Design the rotating friction member of a small holding brake. It has to hold at least 0.7 N·m when two steel plates squeeze it with 64 N, and spin freely at 3,030 rpm when they part by 0.2 mm.

It rides on a steel hub with a hexagon 26 mm across flats, whose corners are turned down to Ø27.8. It must slide along the hub by itself. One plate has a Ø29 bore and the other a Ø37.2 bore; both reach beyond 50 mm diameter, except at notches in their rims. Cable plugs pass through these when the brake is fitted, and the deepest comes in to 23.1 mm radius; the disc must stay out of it. Three Ø4.5 posts stand round it at 25.8 mm radius. Thickness may be up to 2 mm and must be even, since it sets the air gap. The brake is dry. Yearly quantity is 1,500.

Torque needs radius, and the deepest notch limits it: its floor is at 23.1 mm, and the posts' inner edge is at 23.55 mm. At Ø45.4 the disc stays 0.4 mm short of the notch and 0.85 mm clear of the posts. The mean radii of the two faces are then 18.6 and 20.7 mm, and friction of 0.4 gives 64 × 0.4 × 39.3 mm = 1.0 N·m.

The disc is solid phenolic friction laminate, 1.5 mm thick, with no lining to bond and no glue line in the thickness. Both faces are milled; hexagon and rim are cut with the second one, so they are square to it.

The hexagon is 26.1 mm across flats, which lets it slide. Its corners have a 2.5 mm radius for the cutter, outside the hub's 9.8 mm wide flats. Each of the six flats takes about 1.0 / (6 × 0.0049) = 34 N near its edge. The narrowest ring outside the hexagon is 8 mm.

CAD program (CadQuery, mm):

```python
"""Brake disc. Solid friction laminate, faced on both sides."""

import cadquery as cq

DISC_D = 45.4
DISC_T = 1.5
HEX_AF = 26
HEX_PLAY = 0.1
DISC_HOLE_CORNER = 2.5

hexagon = (
    cq.Workplane("XY")
    .transformed(rotate=(0, 0, 30))
    .polygon(6, HEX_AF + HEX_PLAY, circumscribed=True)
    .extrude(DISC_T)
    .edges("|Z")
    .fillet(DISC_HOLE_CORNER)
)

result = cq.Workplane("XY").circle(DISC_D / 2).extrude(DISC_T).cut(hexagon)
```
